- Closes the rear of a drone's battery bay and keeps two packs pushed home in their sockets. Crews take it off by hand at every battery change.
- The bay's opening is 189 mm wide and 110 mm high. Just outside it, where the cover slides in, screw heads hang up to 2.4 mm below the level of the bay's roof. Datum: middle of the floor's rear edge; heights from the floor.
- The packs end 19 mm inside the opening, centred 47.5 mm left and right. Their backs are 87 mm wide and reach from height 3 to 104.5 mm, with 9 mm bevels at the corners and a grip recess, 64 mm wide, in the middle from height 63 to 85 mm. Each weighs 6 kg and can push back with 177 N at 3 g.
- A foam pad, 40 × 30 × 5 mm, presses on each pack at height 30 mm and should be squeezed to 3.5 mm.
- M4 thumb screws enter through both side walls, 9.25 mm inside the edge, at height 55 mm.
- Warm air must get out of the bay.
- 100 a year.

The cover is a shallow tray that plugs into the bay, 188.4 mm wide, 106 mm high and 18.5 mm deep. That leaves 0.3 mm at each side, so it slides in easily and the walls guide it.

With seats, bosses and vents in one piece at 100 a year, printing in PA12 beats paying for a mould. The walls are 2 mm, and a rib across the middle joins the two screw bosses. The packs' 353 N ends on these two screws, 177 N on each. Brass M4 inserts in the bosses stand frequent use better than threads in nylon.

Two hollow seats stand 15.8 mm inside the edge. With the packs 19 mm inside, the pads would have 3.2 mm if the cover stood upright. They have 3.5 mm as it leans on its stops.

It leans because the pads press 25 mm below the line of the two screws. Closed-cell foam squeezed by 30% pushes back with some 0.04 N/mm², or 48 N a pad. 96 N × 25 mm = 2.4 N m is enough: finger-tight screws can't keep the cover from turning about that line. With bosses only round the screws and seats at 15.5 mm, some 3° would leave the pads almost slack. So both screw bosses are carried up to height 95 mm at their full depth, and stop on the packs' backs after 0.5 mm, 40 mm above the screws. They touch beside the grip recesses and just below the bevels. That tilt of 0.7° costs the pads 0.5 mm × 25 / 40 = 0.3 mm, which the seats at 15.8 mm make up for. At 3 g the packs push the cover upright again, and meet the rib, level with the screws, after 0.5 mm at most. That leaves the pads at least 2.7 mm.

Without something to hold, a flush cover is hard to pull, so two 22 mm finger holes sit above the pads. Ten upright slots, 30 × 5 mm, let the air out.

The model, in OpenSCAD:

```openscad
// Tail cover. Plugs the bay and presses the packs home; two thumb screws hold it, and two fingers pull it out.
//
// Coordinates are the whole drone's: the brief's datum lies at (0, 216, 530), y points out of the bay and z up.

$fn = 96;
eps = 0.01;

ARM_Z = 667; // the plane of the arm tubes
ROOT_HALF = 24;
PLATE_T = 3;
LOWER_Z = ARM_Z - ROOT_HALF - PLATE_T;
TRAY_HALF = 96;
TRAY_END = 216;
TRAY_T = 1.5;
BATTERY = [87, 410, 101.5];
BATTERY_X = 47.5;
PACK_PAD = [40, 30, 8];
TAIL_PAD_SQUEEZED = 3.5;
TAIL_PAD_Z = 560;
NOSE_Z = 531;
BAY_FRONT = -213;
TAIL_DEPTH = 18.5;
TAIL_SCREW_Z = 585;
FINGER_HOLE = 22;
FINGER_Z = 610;

TRAY_INSIDE = TRAY_HALF - TRAY_T;
TAIL_SCREW_Y = TRAY_END - TAIL_DEPTH / 2;
INSERT = [5, 6]; // M4, across and long
TAIL_STOP_Z = 625; // the screw bosses reach up to here, and stop on the packs' backs
TAIL_LEAN = 0.3; // what the pads lose as the cover leans on these stops
TAIL_PAD_Y = BAY_FRONT + BATTERY[1] + TAIL_PAD_SQUEEZED - TAIL_LEAN;
TAIL_VENTS = [for (x = [-72:18:72], z = [TAIL_PAD_Z, FINGER_Z]) if (abs(abs(x) - BATTERY_X) > 15) [x, z]];

half = TRAY_INSIDE - 0.3;
front = TRAY_END - TAIL_DEPTH;

module block(low, high) {
    translate(low) cube(high - low);
}

module both_sides() {
    children();
    mirror([1, 0, 0]) children();
}

// Upright slot, centred, by its overall length
module slot(length, width) {
    hull()
        for (side = [-1, 1])
            translate([0, side * (length - width) / 2]) circle(d = width);
}

module shell() {
    difference() {
        block([-half, front, NOSE_Z], [half, TRAY_END, LOWER_Z - PLATE_T]);
        block([2 - half, front - eps, NOSE_Z + 2], [half - 2, TRAY_END - 2, LOWER_Z - PLATE_T - 2]);
    }
}

difference() {
    union() {
        shell();
        // rib between the screws
        block([1 - half, front, TAIL_SCREW_Z - 1], [half - 1, TRAY_END - 1, TAIL_SCREW_Z + 1]);
        both_sides() {
            // screw boss
            block([half - 10, front, TAIL_SCREW_Z - 6], [half - 1, TRAY_END - 1, TAIL_STOP_Z]);
            // pad seat
            block([BATTERY_X - PACK_PAD[0] / 2 - 1, TAIL_PAD_Y, TAIL_PAD_Z - PACK_PAD[1] / 2 - 1],
                  [BATTERY_X + PACK_PAD[0] / 2 + 1, TRAY_END - 1, TAIL_PAD_Z + PACK_PAD[1] / 2 + 1]);
        }
    }

    both_sides() {
        // screw insert
        translate([half + eps, TAIL_SCREW_Y, TAIL_SCREW_Z])
            rotate([0, -90, 0]) cylinder(d = INSERT[0], h = 10 + 2 * eps);
        // hollow behind the pad seat
        block([BATTERY_X - PACK_PAD[0] / 2 + 1, TAIL_PAD_Y + 2, TAIL_PAD_Z - PACK_PAD[1] / 2 + 1],
              [BATTERY_X + PACK_PAD[0] / 2 - 1, TRAY_END + 1, TAIL_PAD_Z + PACK_PAD[1] / 2 - 1]);
        // finger hole
        translate([BATTERY_X, TRAY_END + eps, FINGER_Z])
            rotate([90, 0, 0]) cylinder(d = FINGER_HOLE, h = 2 + 2 * eps);
    }

    // vents
    translate([0, TRAY_END + eps, 0])
        rotate([90, 0, 0])
            linear_extrude(2 + 2 * eps)
                for (vent = TAIL_VENTS)
                    translate(vent) slot(30, 5);
}
```
